Three downward cameras and a compass hang from a metal plate at the front of a delivery drone. This cover encloses them from below.

Positions are from the middle of the plate's underside: forward, sideways, down.

- Plate outline: 145.6 mm wide, with round ends of 17.8 mm radius. Between them it reaches 13.8 mm forward and back, with a bulge to 19.8 mm forward in the middle.
- A foam gasket lies along the plate's edge; it should be pressed to 1.3 mm.
- Screws come through the plate at 24 mm to each side.
- Cameras at 0, ±55 and at 3, 0: bodies 18 x 18 x 9 mm, then lenses 14 mm across that end 27 mm down. Their view must stay free.
- The compass, 10 x 14 x 3.5 mm, sits at 5, -36.5; no magnetic material.
- Driven rain, dew, sun, -15 to 45 °C.
- 500 a year.

ASA stands sunlight and doesn't disturb the compass. A tub with bosses and collars suits injection moulding, with 1.5 mm walls that lean 3° so that it leaves the mould easily.

The floor's outer face is 27 mm down, level with the lens ends, so nothing stands in their view. Two bosses rise to the plate and stop there, while the rim ends 1.3 mm short. The gasket's squeeze is therefore fixed, however hard the screws are turned. A band round the upper edge brings the rim out almost to the plate's outline and widens the face under the gasket.

The lens holes are about 14.5 mm, a loose fit on 14 mm lenses, so some water will get in. Each hole has a collar 3 mm high inside, which keeps water on the floor away from the lens. Two 6 mm holes, 34 mm to each side, drain it between the cameras. Smaller ones would not do: surface tension can hold about 14 mm of water over a 2 mm hole, and the collars overflow at 4.5 mm, the floor's thickness included, so the water would leave by the lenses. The 6 mm holes hold about 3 mm, which is 1.5 mm on the floor.

The part in build123d (millimetres):

```python
"""Camera housing. The origin is the middle of the top of the plate, here called spine: 3 mm above the brief's datum. x points forward, z up."""

import math
from functools import cache
from build123d import *

CORE_DRAFT = 0.6  # bores, ribs and bosses
PILOT = 2.4  # for 2.9 thread-forming screws
GASKET_FITTED = 1.3
WALL = 1.5
CAMERA_H = 30
LENS_Y = 55
CAMERA_END = 17
CAMERA_WAIST = 13
CAMERA_BUMP = 19
CAMERA_DRAFT, CAMERA_EDGE, CAMERA_BAND, CAMERA_STEP = 3, 5, 12, 0.8
MIDDLE_LENS_X = 3
LENS_D = 14
SPINE_T = 3
SPINE_SCREW_Y = 24
CAMERA_RIM = -SPINE_T - GASKET_FITTED  # the spine covers the rim and its gasket, and stops on the screws' bosses
LENS_COLLAR, CAMERA_DRAIN = 3, (34, 6)  # dew leaves by two holes, and not by the lenses; 2 mm holes would hold water to above the collars
FLIP = Rot(180, 0, 0)


def tan(degrees):
    return math.tan(math.radians(degrees))


def boss(d, height, at=(0, 0, 0), draft=CORE_DRAFT):
    """A drafted round boss or core pin, d across at its root; a negative height points down."""
    return Solid.make_cone(d / 2, d / 2 - abs(height) * tan(draft), abs(height), Plane(at, x_dir=(1, 0, 0), z_dir=(0, 0, math.copysign(1, height))))


def camera_plan(inset):
    with BuildSketch() as plan:
        with Locations((0, -LENS_Y), (0, LENS_Y)):
            Circle(CAMERA_END - inset)
        Rectangle(2 * (CAMERA_WAIST - inset), 2 * LENS_Y)
        with Locations((CAMERA_BUMP - 13, 0)):
            Circle(13 - inset)
        fillet([v for v in plan.vertices() if abs(abs(v.X) - CAMERA_WAIST + inset) < 0.01], 5 + inset)
    return plan.face()


@cache
def camera_body(wall=0):
    with BuildPart() as body:
        extrude(camera_plan(wall), CAMERA_H - wall, taper=CAMERA_DRAFT)
        fillet(body.edges().group_by(Axis.Z)[-1], CAMERA_EDGE - wall)
        mirror(about=Plane.XY, mode=Mode.REPLACE)
    return body.part


LENSES = [(0, -LENS_Y), (MIDDLE_LENS_X, 0), (0, LENS_Y)]
SPINE_SCREWS = [(0, side * SPINE_SCREW_Y) for side in (-1, 1)]


@cache
def make_camera_housing():
    floor = WALL - CAMERA_H
    with BuildPart() as housing:
        add(camera_body())
        with Locations(FLIP):
            add(extrude(camera_plan(-CAMERA_STEP), CAMERA_BAND, taper=CAMERA_DRAFT, mode=Mode.PRIVATE))
        add(camera_body(WALL), mode=Mode.SUBTRACT)
        split(bisect_by=Plane.XY.offset(CAMERA_RIM), keep=Keep.BOTTOM)
        add([boss(6.2, -SPINE_T - floor, (x, y, floor)) for x, y in SPINE_SCREWS] + [boss(LENS_D + 2.8, LENS_COLLAR, (x, y, floor)) for x, y in LENSES])
        add([boss(PILOT + 0.1, -22, (x, y, -SPINE_T)) for x, y in SPINE_SCREWS], mode=Mode.SUBTRACT)
        add([boss(LENS_D + 0.5, -LENS_COLLAR - WALL, (x, y, floor + LENS_COLLAR)) for x, y in LENSES], mode=Mode.SUBTRACT)
        with Locations(*[(0, side * CAMERA_DRAIN[0], floor) for side in (-1, 1)]):
            Cylinder(CAMERA_DRAIN[1] / 2, 3 * WALL, mode=Mode.SUBTRACT)
    return housing.part


result = make_camera_housing()
```
